- Tells a slotted optical sensor which half of its turn a vertical spindle is in. The controller uses this to home the short way.
- Spindle: 15 mm, with two flats, A and B, 90 degrees apart, each 7.0 mm from the axis.
- The vane is clamped between a ring of 19 mm outside diameter below and a pulley hub of 25 mm above, with about 1.7 kN.
- Sensor: its body begins 15 mm from the axis. The slot runs from there to 25 mm, and from 1.5 mm below to 3.5 mm above the ring's top face.
- The signal must change when flat B faces the sensor, and be dark while flat A does.
- Speed up to 720 degrees a second.
- 300 a year.

The sensor needs one half turn dark and one half light, so the vane is a half disc centred on flat A. Its straight edge runs through the axis on the line of flat B, which puts the change where the brief wants it.

A radius of 22 mm reaches 7 mm into the slot and stays 3 mm off its bottom. On the light side only a 25 mm round remains, the size of the pulley hub, and it passes 2.5 mm clear of the sensor.

The hole is 15.2 mm with two inward lands 7.1 mm from the axis. They meet the spindle's flats with 0.1 mm of play, so the vane, right side up, can only go on within about 4 degrees of the right angle. The rest is taken out by the controller's home offset, set once the vane is clamped.

The lands fit the flats upside down too, but the vane would then sit a quarter turn out, and the spindle would home as far out. So the laser etches the word UP on the top face of the half disc, 5 mm high, to be read before the pulley goes on. It starts 14 mm from the axis, 1.5 mm outside the pulley hub, and is only 0.1 mm deep, so the half disc stays dark.

It is laser-cut from 1 mm galvanised sheet. That leaves 1.5 mm below and 2.5 mm above in the slot, and needs no bend.

The part in CadQuery (millimetres):

```python
"""Vane. A half disc: light or dark tells which half of its turn the spindle is in, so it homes the short way. It can't count whole turns.

The origin is on the spindle's axis, 64 mm below the ring's top face, with z up. Flat A faces +x and flat B faces -y.
"""

import cadquery as cq


def both(half, middle=0):
    return (middle - half, middle + half)


FLAT = 0.5
THIN = 1.0
WHEEL_HUB = 25
JOURNAL_D = 15
VANE_Z = 64
VANE_R = 22
ETCH = 0.1
UP = [((14, 14.5), both(2.5)), ((16, 16.5), both(2.5)), ((14, 16.5), (-2.5, -2)),  # the strokes of U, in x and y
      ((17.5, 18), both(2.5)), ((19.5, 20), (0, 2.5)), ((17.5, 20), (0, 0.5)), ((17.5, 20), (2, 2.5))]  # and of P


def level(z):
    return cq.Workplane("XY", origin=(0, 0, z))


def block(xs, ys, zs):
    size = [b - a for a, b in (xs, ys, zs)]
    return cq.Workplane("XY").box(*size, centered=False).translate((xs[0], ys[0], zs[0]))


keyed = JOURNAL_D / 2 - FLAT + 0.1
key = block((keyed, keyed + 2), both(3), (VANE_Z, VANE_Z + THIN))

part = (
    level(VANE_Z)
    .moveTo(0, -VANE_R)
    .threePointArc((VANE_R, 0), (0, VANE_R))
    .close()
    .extrude(THIN)
    .union(level(VANE_Z).circle(WHEEL_HUB / 2).extrude(THIN))
    .cut(level(VANE_Z).circle(JOURNAL_D / 2 + 0.1).extrude(THIN))
    .union(key)
    .union(key.rotate((0, 0, 0), (0, 0, 1), -90))
)
for xs, ys in UP:  # etched on the top face only: upside down the vane fits a quarter turn out
    part = part.cut(block(xs, ys, (VANE_Z + THIN - ETCH, VANE_Z + THIN)))

result = part
```
